- Covers an upright motor on the rotating turret of a painting robot and keeps spray out (IP54).
- Datum: the turret's axis, and the cover's seat plane on top of a 1 mm seal. x points to the rear.
- Seat: bounded by y = −100 and +72, by a radius of 161 mm at the rear and by x = −44 in front. There a cast neck rises at x = −46 to 160 mm above the seat.
- M6 threads at (47, −91), (0, 63) and (144, ±52.5).
- Motor: centre at x = 81. It is 110 square with 16.5 mm cut out of each corner up to 45 mm high, then Ø82 up to 75 mm. One plug reaches y = −75 at 50 to 70 mm high.
- Upper arm: swings past the side at y = 72, with its inner face at y = 78.
- Load: a technician leaning on it, 300 N.
- Surfaces should shed paint and wipe clean.
- Quantity: 150 a year.

This is a deep, closed shape with a curved back and a sloping roof. Folded sheet would need many welded seams, and at 150 a year a die-casting tool is hard to pay back. It is sand cast in A356 over a core, faced at the rim, drilled, tumbled and painted.

The shell is 5 mm thick. Its plan follows the seat: flat sides at y = −100 and +72, a round back of 161 mm radius and a front wall at x = −43, 3 mm from the neck. The top is 159 mm high, so it ends about level with the neck. From there the roof falls to the rear, which sheds paint and still leaves about 18 mm above the motor's far edge. Bevels soften both long edges.

Four M6 screws sit in scallops open to the outside, so a long key reaches them from above. Under each head the foot is 12 mm thick. The side walls lean in by 1° for draft.

The part in CadQuery (millimetres):

```python
"""Turret cover."""

import math
import cadquery as cq

STOCK = 3  # machining stock on castings
DRAFT = math.tan(math.radians(1))
CLEAR = {3: 3.4, 4: 4.5, 5: 5.5, 6: 6.6, 8: 9, 10: 11, 12: 13.5}
DRUM_D = 322
TOWER_NEAR = -100
TOWER_FAR = 72
NECK_X = -46
J1_MOTOR_X = 81
HOOD_H, HOOD_KNEE, HOOD_TAIL, HOOD_BEVEL, COVER_WALL, COVER_FOOT, SCALLOP_R = 159, 8, 78, 26, 5, 12, 7.5


def ring(pcd, count, start=0):
    return [(pcd / 2 * math.cos(a), pcd / 2 * math.sin(a)) for a in (math.radians(start + 360 * k / count) for k in range(count))]


def turned(profile):
    """The body of revolution of (r, z) corners."""
    return cq.Workplane("XZ").polyline(profile).close().revolve(360, (0, 0, 0), (0, 1, 0))


def outline(circles, inset=0.0):
    """The outline that runs anticlockwise round circles (x, y, r)."""
    wheels = [(cq.Vector(x, y, 0), r - inset) for x, y, r in circles]
    runs = []
    for (a, ra), (b, rb) in zip(wheels, wheels[1:] + wheels[:1]):
        way, lean = (b - a).normalized(), (ra - rb) / (b - a).Length
        out = way * lean + cq.Vector(way.y, -way.x, 0) * math.sqrt(1 - lean**2)
        runs.append((a + out * ra, b + out * rb))
    edges = []
    for (p, q), (after, _) in zip(runs, runs[1:] + runs[:1]):
        edges += [cq.Edge.makeLine(p, q), cq.Edge.makeTangentArc(q, q - p, after)]
    return cq.Wire.assembleEdges(edges)


def rounded(xs, ys, r):
    """Corner circles of a rounded rectangle."""
    return [(xs[1] - r, ys[1] - r, r), (xs[0] + r, ys[1] - r, r), (xs[0] + r, ys[0] + r, r), (xs[1] - r, ys[0] + r, r)]


def both(size):
    return -size / 2, size / 2


def plane_at(axis, place):
    if axis == "y":
        return cq.Plane.named("XZ", (0, place, 0))
    return cq.Plane.named("XY", (0, 0, place))


def stacked(circles, axis, *levels):
    """A loft through one outline at (place along the axis, inset)."""
    wires = [outline(circles, inset).moved(cq.Location(plane_at(axis, place))) for place, inset in levels]
    return cq.Workplane(obj=cq.Solid.makeLoft(wires, True))


HOOD_POINTS = [(47, TOWER_NEAR + 9), *ring(DRUM_D - 15, 9, -20)[:2], (0, TOWER_FAR - 9)]


def hood_centre(point):
    return (point[0], 0) if point[0] < J1_MOTOR_X else (0, 0)


def cut_scallops(body, seat, end, radius, through):
    """Pockets for screw heads, open to the outside of a cover; they widen from their seat toward its top."""
    for x, y in HOOD_POINTS:
        p = cq.Vector(x, y, 0)
        out = p + (p - cq.Vector(*hood_centre((x, y)), 0)).normalized() * through
        body = body.cut(stacked([(x, y, radius), (out.x, out.y, radius + 1)], "z", (seat, 0), (end, -(end - seat) * DRAFT)))
    return body


def hood_body(wall, foot):
    r, x0 = DRUM_D / 2 - wall, NECK_X + 3 + wall
    slope = (HOOD_H - HOOD_TAIL) / (DRUM_D / 2 - HOOD_KNEE)
    drum = turned([
        (0, foot),
        (r, foot),
        (r - HOOD_TAIL * DRAFT, HOOD_TAIL - 14 - wall / 2),
        (r - 60, HOOD_TAIL + 60),
        (r - 60, HOOD_H + 5),
        (0, HOOD_H + 5),
    ]).rotate((0, 0, 0), (0, 0, 1), 180)
    block = stacked(rounded((-r, 50), both(DRUM_D - 110), 6), "z", (HOOD_TAIL - 20, 0), (HOOD_H + 5, 0))
    sides = stacked(
        rounded((x0, DRUM_D), (TOWER_NEAR + wall, TOWER_FAR - wall), 12 - wall),
        "z",
        (foot, 0),
        (HOOD_H + 5, HOOD_H * DRAFT),
    )
    roof = stacked(
        [
            (HOOD_KNEE - 10, HOOD_H - 40, 40),
            (-DRUM_D, HOOD_H - 40, 40),
            (-DRUM_D, -200, 40),
            (DRUM_D, -200, 40),
            (DRUM_D, HOOD_H - 45 - slope * (DRUM_D - HOOD_KNEE), 40),
        ],
        "y",
        (TOWER_NEAR - 1 + wall * 0.4, HOOD_BEVEL + wall),
        (TOWER_NEAR + HOOD_BEVEL + wall * 0.4, wall),
        (TOWER_FAR - HOOD_BEVEL - wall * 0.4, wall),
        (TOWER_FAR + 1 - wall * 0.4, HOOD_BEVEL + wall),
    )
    return drum.union(block).intersect(sides).intersect(roof)


def hood_casting():
    room = cut_scallops(hood_body(COVER_WALL, -STOCK - 1), -STOCK - 2, HOOD_H, SCALLOP_R + COVER_WALL, 12)
    casting = hood_body(0, -STOCK).cut(room)
    return cut_scallops(casting, COVER_FOOT + 2, HOOD_H + 5, SCALLOP_R, 12)


cover = hood_casting().cut(
    cq.Workplane("XY", origin=(0, 0, -200)).box(1500, 1500, 200, centered=(True, True, False))
)
cover = (
    cover.copyWorkplane(cq.Workplane("XY", origin=(0, 0, COVER_FOOT + 3)))
    .pushPoints(HOOD_POINTS)
    .cboreHole(CLEAR[6], 13, 3, COVER_FOOT + 3)
)

result = cover
```
